A roller under a conveyor presses the belt round its drive pulley. We need the fixed axle on which that roller turns, 300 a year, for dry indoor use. Distances count from the roller's middle.

- The bearings' inner races have hexagon bores for 17.46 mm across flats. Their inner ends lie 207.25 mm out.
- The frame's inner faces are 228.6 mm out. Outside them, keepers with hexagon holes of 17.86 mm end 234.7 mm out.
- A coil spring, bore 21.2 mm and 38 mm long as fitted, sits on the axle against one race. It may be pressed 20 mm shorter.
- To remove the roller, a fitter pushes one axle end flush with the frame's inner face; the spring must return it.
- The belt loads the roller with 280 N.

The axle must not turn, and the races and keepers are made for a hexagon, so it is plain 17.46 mm hexagon bar, sawn to 495.3 mm. Each end then stands 13 mm beyond its keeper. The ends are chamfered by 1.6 mm to find their holes.

Pushing an end flush means moving the axle 19 mm, within the spring's 20 mm. The axle therefore needs one stop against a race and one against the spring. Both are pairs of lugs staked up from two opposite flats, which saves separate rings and grooves.

One pair bears on the inner end of the far race. The other stands 38 mm inside the near race and holds the spring. The lugs rise 2.6 mm, making 22.7 mm across, so the spring's 21.2 mm bore cannot slip over them. They are staked before the axle goes into its roller.

The model, in CadQuery:

```python
"""Snub axle."""

import math
import cadquery as cq

INCH = 25.4
LEFT, RIGHT = 1, -1
SIDES = (RIGHT, LEFT)
CARRIER = dict(
    d=48.3, wall=1.7, length=17.5 * INCH, hexagon=7 / 16 * INCH, axle=19.5 * INCH,
    cup=1.78 * INCH, race=19, spring=16.4, wire=1.4, free=50,
)
SNUB = dict(CARRIER, d=2.5 * INCH, wall=3.1, hexagon=11 / 16 * INCH, cup=2.27 * INCH, race=27, spring=24.8, wire=1.8, free=62)
AXLE_CHAMFER = 1.6
RACE_IN = 15
SPRING_L = 38
LUG_L, LUG_W, LUG_H = 3, 4, 2.6  # staked up from two flats of the axle


def over_corners(flats):
    return 2 * flats / math.sqrt(3)


def axle_blank(roller):
    """Its ends are chamfered, so that they find the holes in the frame."""
    hexagon = (
        cq.Workplane("XY", origin=(0, 0, -roller["axle"] / 2))
        .polygon(6, over_corners(roller["hexagon"]))
        .extrude(roller["axle"])
    )
    return (
        cq.Workplane("XY")
        .cylinder(roller["axle"], over_corners(roller["hexagon"]) / 2 + 0.1)
        .edges("%CIRCLE")
        .chamfer(AXLE_CHAMFER + 0.1)
        .intersect(hexagon)
    )


roller = SNUB
spring = SPRING_L

# The lugs are staked before the axle goes into its roller, not after fitting
seat = roller["length"] / 2 - RACE_IN
axle = axle_blank(roller)
for z, inward in ((-seat, 1), (seat - spring, -1)):
    lugs = (
        cq.Workplane("XY", origin=(0, 0, z + inward * LUG_L / 2))
        .pushPoints([(0, s * (roller["hexagon"] + LUG_H) / 2) for s in SIDES])
        .box(LUG_W, LUG_H, LUG_L)
    )
    pockets = (
        cq.Workplane("XY", origin=(0, 0, z + inward * 2 * LUG_L))
        .pushPoints([(0, s * (roller["hexagon"] - LUG_H / 2) / 2) for s in SIDES])
        .box(LUG_W, LUG_H / 2, 2 * LUG_L)
    )
    axle = axle.union(lugs).cut(pockets)  # where the lug's metal came from

result = axle
```
